The 2.4 GHz radio of a small drone shares a circuit board with a fast processor, and needs a metal cover over its parts.

- The board's solder land is a rectangle, 13 x 11.4 mm over its outer edges. The cover's walls stand on it.
- The radio's parts are up to 1 mm high.
- Another metal plate lies 2.05 mm from the board and must not be touched.
- It is placed and reflow soldered with the other parts, so gas has to get out, and it should take solder as it comes.
- Openings must stay far below the radio's wavelength, 122 mm.
- Number needed: 500,000 a year.

Nickel silver takes solder without plating and folds cleanly, so the can is stamped from 0.2 mm strip in a progressive die.

It is a lid with four folded walls, 13 x 11.4 mm outside to match the land. At 1.5 mm high it leaves 1.3 mm inside for the parts and 0.55 mm to the plate.

Folding is simpler than drawing a closed box, but the corners have to stay open: each wall stops short of the bends by 0.3 mm, so that neighbouring folds don't tear. The two end walls are also split by a 2 mm gap, where the strip carries the lid through the die. Neither matters to the radio, since 2 mm is a sixtieth of the wavelength.

Two 1.5 mm holes in the lid do two jobs. The die's pilots locate the strip in them, and they let gas out during reflow.

CAD program (FreeCAD, mm):

```python
"""Shield can."""

import FreeCAD as App
import Part
from FreeCAD import Vector

SIDES = (1, -1)
SHIELD_L = 13
SHIELD_W = 11.4
SHIELD_H = 1.5
SHIELD_T = 0.2
SHIELD_VENTS, SHIELD_VENT_D, SHIELD_GAP, SHIELD_RELIEF = [(-3.5, 0), (3.5, 0)], 1.5, 2, 0.3


def rounded_block(across, along, bottom, height, radius):
    """A block centred on the z axis, its two bottom edges along y rounded."""
    block = Part.makeBox(across, along, height, Vector(-across / 2, -along / 2, bottom))
    edges = [
        e for e in block.Edges
        if abs(e.CenterOfMass.z - bottom) < 1e-4 and abs(abs(e.CenterOfMass.x) - across / 2) < 1e-4
    ]
    return block.makeFillet(radius, edges)


def bent_strip(across, along, height, thick, radius):
    """A strip of sheet with square bends: a floor across x and a wall up at each end."""
    outer = rounded_block(across, along, 0, height, radius + thick)
    inner = rounded_block(across - 2 * thick, along + 2, thick, height, radius)
    return outer.cut(inner)


def make_shield_can():
    """A lid over the radio, drawn open side up; the end walls are split where the strip carried it."""
    bend = 2 * SHIELD_T
    corner = bend + SHIELD_RELIEF
    ends = bent_strip(SHIELD_L, SHIELD_W - 2 * corner, SHIELD_H, SHIELD_T, SHIELD_T)
    flanks = bent_strip(SHIELD_W, SHIELD_L - 2 * corner, SHIELD_H, SHIELD_T, SHIELD_T)
    flanks.rotate(Vector(0, 0, 0), Vector(0, 0, 1), 90)
    can = ends.fuse(flanks).removeSplitter()

    cutters = [
        Part.makeBox(2 * corner, SHIELD_GAP, SHIELD_H + 2,
                     Vector(s * SHIELD_L / 2 - corner, -SHIELD_GAP / 2, -1))
        for s in SIDES
    ]
    cutters += [
        Part.makeCylinder(SHIELD_VENT_D / 2, SHIELD_H + 1, Vector(x, y, -1))
        for x, y in SHIELD_VENTS
    ]
    return can.cut(cutters).removeSplitter()


result = make_shield_can()
Part.show(result)
```
